Please design the distance piece that hangs an ejector arm 34 mm below a moving plate. There are two in each machine, so 400 a year.

Take the centre of the joint as zero. The plate has 4.5 mm holes and the arm M4 threads at y ±6.5; both have 4.07 mm holes for 4 mm pins at y ±14, all on x 0. The screws run from the plate's top right through into the arm. The piece slides up and down through a notch that reaches from x -9 to 23 and y -21 to 22; keep 3 mm clear.

In use the arm is pushed upward with 100 N at a point 79 mm ahead of zero, and with 190 N if the drive stalls. The arm must not turn on its joint.

Turning is the risk here, so I spread the pins as far as the notch allows. The block is 36 mm long, 10 wide and 34 high. That leaves 3 mm ahead, 4 mm behind and 4 mm on the near side.

The pins press into 3.98 mm holes at each end, 28 mm apart. With 0.07 mm of play at both ends of the block, they stop the arm within 0.3° either way, which is 0.4 mm at its loaded point. Inside that play, the grip of the screws keeps it from turning. The screws pass through 4.5 mm holes, and the block needs no threads.

At stall, 190 N acts 61 mm ahead of the block's front edge and tries to prise the joint open. The screws lie 24.5 and 11.5 mm behind that edge and share the load in that ratio, so the rear screw takes about 390 N, little for an M4.

It is milled from aluminium, where both end faces can be cut square to the holes, with R2 corners, and anodised. The section is the same all the way, so the piece fits either side and either way up.

The part in CadQuery (millimetres):

```python
"""Drop block."""

import cadquery as cq

PISTON_Z = 401
EAR_Z = 358
EAR_T = 9
DROP_SIZE = (10, 36)
DROP_SCREWS = 6.5
DROP_DOWELS = 14
CLEARANCE = {3: 3.4, 4: 4.5, 5: 5.5, 6: 6.6}
PRESS = 0.02
DOWEL_D = 4
SIDES = (-1, 1)
DOWEL_TIGHT = DOWEL_D - PRESS

h = PISTON_Z - EAR_Z - EAR_T
drop = (
    cq.Workplane("XY")
    .rect(*DROP_SIZE)
    .extrude(h)
    .edges("|Z")
    .fillet(2)
)
top = cq.Workplane("XY", origin=(0, 0, h))
screws = top.pushPoints([(0, s * DROP_SCREWS) for s in SIDES]).circle(CLEARANCE[4] / 2).extrude(-h)
dowels = top.pushPoints([(0, s * DROP_DOWELS) for s in SIDES]).circle(DOWEL_TIGHT / 2).extrude(-h)

result = drop.cut(screws).cut(dowels)
```
